This plate closes the body of a racing quadcopter and carries an action camera of up to 150 g, held by a 20 mm strap that passes round the plate.

Datum: the plate's centre, x across, y aft.
- Four posts below, at (±14.3, ±30.8), take M3 countersunk screws with 6 mm heads.
- An antenna holder hangs under the rear on two M2 countersunk screws with 4 mm heads, at (±7, 28.5). Its 12 mm stem leans 30 degrees aft and crosses the plate's underside at y = 42. The stem's foot widens to 16.4 mm and, at the underside, reaches forward to y = 32.7.
- Two foam pads, 5 mm wide and 8 mm long, are glued below at (0, ±17). They press on a video unit 38 mm wide and 44 mm long that needs cooling air.
- No screw may stand above the top face.
- The rotors sweep circles of 65 mm radius about (±80.3, ±80.3).
- Low mass; 1,000 needed yearly.

Flush screws settle the thickness. An M3 countersink goes 1.4 mm deep, so a 2 mm plate keeps 0.6 mm of straight hole under it; a 1.5 mm plate would be left with almost a knife edge.

The middle is opened by one hexagon, 20 mm across flats, and four of 11.4 mm. They save mass and let air reach the video unit. With a camera aboard, the strap covers nearly all of the large one, and only the small ones, where the camera leaves them open, still let air through. What remains is a lattice: a 5.6 mm web on the centreline, just wide enough for the foam pads, 4.7 mm between large and small windows, and 2 mm at the sides. The side webs are the ones to watch after a crash.

The plate is 36 mm wide at its screws and 32.4 mm between them, where the strap goes round. A hollow in the rear edge, whose floor is at y = 32.5, clears the foot of the antenna's stem by 0.2 mm; the front edge is notched too.

Aluminium 7075-T6 suits such thin webs. The plate is milled from sheet, with 0.8 mm radii in the windows' corners, then countersunk from above.

The part in CadQuery (millimetres):

```python
"""Top plate."""

import math
import cadquery as cq

CORNERS = [(-1, -1), (1, -1), (1, 1), (-1, 1)]  # signs of x and y in the four quarters
BOTH = (-1, 1)
POST_X, POST_Y = 14.3, 30.8  # the four posts below
M3_CLEAR = 3.2
TOP_T = 2
WINDOW_R = 0.8
BIG_HEX, SMALL_HEX = 20, 11.4  # across flats
SMALL_HEX_X, SMALL_HEX_Y = 8.5, 18.7
SINK_D = 6  # DIN 7991 M3 head
HOLDER_SCREW_X, HOLDER_SCREW_Y, HOLDER_SCREW_CLEAR, HOLDER_SINK_D = 7, 28.5, 2.4, 4


def mirrored_x(half):
    """A whole outline from its +x half, which runs from -y to +y."""
    return half + [(-x, y, r) for x, y, r in half[::-1] if x]


def hexagon(x, y, flats):
    reach = (flats / 2 - WINDOW_R) / math.cos(math.radians(30))
    return [(x + reach * math.cos(math.radians(a)), y + reach * math.sin(math.radians(a)), WINDOW_R) for a in range(30, 390, 60)]


TOP_OUTLINE = mirrored_x([(0, -28.3, -1.5), (POST_X, -POST_Y, 3.7), (20.2, -24.3, -4), (20.2, 24.3, -4), (POST_X, POST_Y, 3.7), (12, 32, 3.6), (5.5, 36.5, -4)])
TOP_WINDOWS = [hexagon(0, 0, BIG_HEX)] + [hexagon(sx * SMALL_HEX_X, sy * SMALL_HEX_Y, SMALL_HEX) for sx, sy in CORNERS]
POSTS = [(sx * POST_X, sy * POST_Y) for sx, sy in CORNERS]
HOLDER_SCREWS = [(s * HOLDER_SCREW_X, HOLDER_SCREW_Y) for s in BOTH]


def tangents(arcs):
    """For each arc of an outline: where it starts, its middle, and where it ends."""
    normals = []
    for (x0, y0, r0), (x1, y1, r1) in zip(arcs, arcs[1:] + arcs[:1]):
        normals.append(math.atan2(y1 - y0, x1 - x0) - math.acos((r0 - r1) / math.hypot(x1 - x0, y1 - y0)))
    spans = []
    for (x, y, r), start, end in zip(arcs, normals[-1:] + normals, normals):
        turn = (end - start) % math.tau if r > 0 else -((start - end) % math.tau)
        spans.append([(x + r * math.cos(start + f * turn), y + r * math.sin(start + f * turn)) for f in (0, 0.5, 1)])
    return spans


def outline(arcs):
    spans = tangents(arcs)
    sketch = cq.Workplane("XY").moveTo(*spans[0][0])
    for (_, middle, end), following in zip(spans, spans[1:] + spans[:1]):
        sketch = sketch.threePointArc(middle, end).lineTo(*following[0])
    return sketch.close()


plate = outline(TOP_OUTLINE).extrude(TOP_T)
for window in TOP_WINDOWS:
    plate = plate.cut(outline(window).extrude(TOP_T))

result = (
    plate
    .faces(">Z").workplane(origin=(0, 0, TOP_T))
    .pushPoints(POSTS)
    .cskHole(M3_CLEAR, SINK_D, 90)
    .faces(">Z").workplane(origin=(0, 0, TOP_T))
    .pushPoints(HOLDER_SCREWS)
    .cskHole(HOLDER_SCREW_CLEAR, HOLDER_SINK_D, 90)
)
```
